The user presses this button to get a tape cartridge back. It sits loose in the drive's front panel and works a small switch behind it. Distances run back from the panel's face, along the button's axis.

- Panel: 2.2 mm thick, with a 10.8 mm hole.
- Switch: its 3.5 mm plunger has its tip at 3.7 mm on the axis, clicks after 0.25 mm and bottoms after 0.35 mm. Its own dome pushes back.
- A flat guide wall stands behind the panel, 6.1 mm to the left of the axis.
- A window lies round the button above, below and on the right, from 6.35 mm off the axis. Its face is 0.5 mm in front of the panel's.
- The button must not fall out, jam or turn its symbol askew.
- It should be found by touch, and still stand proud when pressed.
- Flame class V0.
- 20,000 a year.

A fingertip should find it, so the cap stands 1.5 mm in front of the panel; the full travel of 0.65 mm leaves 0.85 mm of that, which is still 0.35 mm in front of the window. A cap that stood only 1 mm in front of the panel would end 0.15 mm below the window's face when pressed. It is moulded in blue PC-ABS V0.

The cap is 10.3 mm across at its face, which leaves about 0.2 mm a side in the hole after draft. A 1.2 mm flange behind the panel keeps it in. The flange's back lies at 3.4 mm, so there is 0.3 mm of play before the switch moves and the button never holds it pressed.

The flange has a flat on the left, 5.65 mm from the axis. Its corners meet the guide wall after about 5° of turn, which keeps the symbol upright without a key.

The cap is hollow for an even wall, with a 2.2 mm pin in the middle to push the plunger. The gate is on the flange's edge, out of sight.

CAD program (CadQuery, mm):

```python
"""Eject button. Its flange lies behind the faceplate, with a flat against the entry guide."""

from math import radians, sqrt, tan
import cadquery as cq

DRAFT = 0.8
FACE_T = 2.2
EJECT_D = 10.3
PROUD = 1.5  # from the panel's face to the cap's; keeps the pressed cap in front of the window


def front(y):
    """The sketch plane (x, z) at a depth y; it extrudes toward the front."""
    return cq.Workplane("XZ", origin=(0, y, 0))


height = FACE_T + PROUD
button = (
    front(FACE_T)
    .circle(EJECT_D / 2 + height * tan(radians(DRAFT)))
    .extrude(height, taper=DRAFT)
    .faces("<Y")
    .edges()
    .fillet(0.4)
)

# Round flange, squared off toward the flat
flange_r = EJECT_D / 2 + 1.2
flat_x = -EJECT_D / 2 - 0.5
arc_x = -sqrt(flange_r**2 - (EJECT_D / 2) ** 2)
flange = (
    front(FACE_T)
    .moveTo(flat_x, -EJECT_D / 2)
    .lineTo(arc_x, -EJECT_D / 2)
    .threePointArc((flange_r, 0), (arc_x, EJECT_D / 2))
    .lineTo(flat_x, EJECT_D / 2)
    .close()
    .extrude(-1.2)
)
button = button.union(flange)

# Hollow back around a central pin
hollow = front(0).circle((EJECT_D - 2.6) / 2).circle(2.2 / 2).extrude(-(FACE_T + 1.2))
button = button.cut(hollow)

# Eject symbol
triangle = front(-PROUD).polyline([(-2, 0), (2, 0), (0, 2.4)]).close().extrude(-0.5)
bar = front(-PROUD).center(0, -1.2).rect(4, 0.8).extrude(-0.5)
button = button.cut(triangle).cut(bar)

result = button
```
